- Holds one of three adjusting rods of a drum guide, below a fixed crossbar.
- Datum: the rod's axis. The rod is M20, horizontal, and clamped by a nut on each side of this part.
- The crossbar's upright face is at right angles to the rod. It runs from 60 to 160 mm above the axis, with edges rounded to 8 mm.
- Load: up to 5.4 kN parallel to the rod, when drums press on the guide. Their hoops touch it 30 mm below the axis, and the rod carries that moment into this part.
- Indoors; 72 pieces a year.

The rod pushes 60 mm below the crossbar, so the part is a short cantilever. A flat plate that laps the bar's face does this without a bend or a second piece.

It is 120 mm wide and 12 thick. The crossbar's flat face begins 68 mm above the rod, past the rounded edge. The drums press another 30 mm below the rod, so there the plate sees 5,400 x (68 + 30) / (120 x 12² / 6) = 184 MPa. At 8 mm that would be 413 MPa, more than S355 can take. At 12 mm, S355 leaves a factor of 1.9.

The plate reaches 145 mm above the rod. That gives 85 mm of lap, and leaves 15 mm of the bar's face above it for a weld clear of the rounded edge. Below the rod it goes on for 40 mm, so the nut bears fully.

The 22 mm hole lets the M20 rod through with some play for alignment. Outline and hole are cut by laser in one go, and the plate is painted with the crossbar.

The model, in CadQuery:

```python
"""Guide hanger. It laps the crossbar's upright face, which lies on z = 0; y points up from the rod's axis."""

import cadquery as cq

CLEAR = {4: 4.5, 5: 5.5, 6: 6.6, 8: 9, 10: 11, 12: 13.5, 14: 15.5, 16: 17, 20: 22}
HANGER, HANGER_T = (-60, 60, -40, 145), 12


def plate(edges, t, *drilled, radius=3):
    """A rectangular plate on z = 0. drilled: pairs of a diameter and its centres."""
    x0, x1, y0, y1 = edges
    piece = (
        cq.Workplane("XY")
        .box(x1 - x0, y1 - y0, t, centered=False)
        .translate((x0, y0, 0))
        .edges("|Z")
        .fillet(radius)
    )
    for d, centres in drilled:
        piece = piece.cut(cq.Workplane("XY").pushPoints(centres).circle(d / 2).extrude(t))
    return piece


result = plate(HANGER, HANGER_T, (CLEAR[20], [(0, 0)]))
```
